- Keeps polishing compound out of a mains rocker switch, which is worked through it by finger.
- Datum: centre of the switch's cut-out, on the panel's surface.
- Cut-out: 13 x 19.8 mm in a metal panel.
- Switch: bezel 15 x 21 mm and 2 mm high. It snaps in from above and leaves a gap of 0.7 mm between bezel and panel for the cover.
- Rocker: red, tilts 12° each way, highest corner 6.6 mm above the panel. Its position must stay visible.
- The boss round the switch reaches 11.5 mm to the nearest side and 13 mm to the front, including edges rounded to 1.2 mm.
- Oil, wax and frequent wiping.
- 20,000 a year.

The finger has to tilt the rocker through the cover, and the user has to see it. Clear silicone is soft enough for the one and transparent for the other, and it withstands oil and wax.

The switch itself holds the cover. A lip 0.9 mm thick turns in under the bezel to the edge of the cut-out. The bezel squeezes it to 0.7 mm, which seals it with no glue or frame.

Walls are 0.9 to 1 mm. The roof's inside is 9.6 mm above the panel, 3 mm over the rocker's highest corner, so the cover doesn't hold the switch half pressed. A thicker flange of 19 x 25 mm stiffens the foot and stays within the boss, though at the front it reaches 0.6 mm over the rounded edge.

It is compression moulded. The small lip is an undercut, but silicone stretches enough to strip off the core.

The model, in FreeCAD:

```python
"""Switch cover."""

import math

import FreeCAD as App
import Part
from FreeCAD import Vector

SWITCH_HOLE = (13, 19.8)
BOOT_W = 19
BOOT_L = 25
BOOT_H = 10.5
BOOT_T = 0.9


def rounded_rect(w, l, r, z=0):
    x = w / 2 - r
    y = l / 2 - r
    corners = [(x, y, 0), (-x, y, 90), (-x, -y, 180), (x, -y, 270)]
    arcs = [
        Part.makeCircle(r, Vector(cx, cy, z), Vector(0, 0, 1), a, a + 90)
        for cx, cy, a in corners
    ]
    edges = []
    for arc, following in zip(arcs, arcs[1:] + arcs[:1]):
        side = Part.makeLine(arc.Vertexes[-1].Point, following.Vertexes[0].Point)
        edges += [arc, side]
    return Part.Wire(edges)


def boot_room():
    w, l = SWITCH_HOLE
    hole = Part.makeBox(w, l, BOOT_T, Vector(-w / 2, -l / 2, 0))
    room = Part.makeLoft(
        [
            rounded_rect(15.4, 21.4, 0.5, BOOT_T),
            rounded_rect(14.2, 19.6, 0.5, BOOT_H - BOOT_T),
        ],
        True,
    )
    return room.fuse(hole)


def boot_outside():
    boot = Part.makeLoft(
        [
            rounded_rect(17.4, 23.4, 1.4),
            rounded_rect(16, 21.3, 1.4, BOOT_H),
        ],
        True,
    )
    top = max(boot.Faces, key=lambda f: f.CenterOfMass.z)
    boot = boot.makeFillet(0.8, top.Edges)

    inset = 2.6 * math.tan(math.radians(3))
    flange = Part.makeLoft(
        [
            rounded_rect(BOOT_W, BOOT_L, 1.8),
            rounded_rect(BOOT_W - 2 * inset, BOOT_L - 2 * inset, 1.8 - inset, 2.6),
        ],
        True,
    )
    return boot.fuse(flange)


result = boot_outside().cut(boot_room()).removeSplitter()
Part.show(result)
```
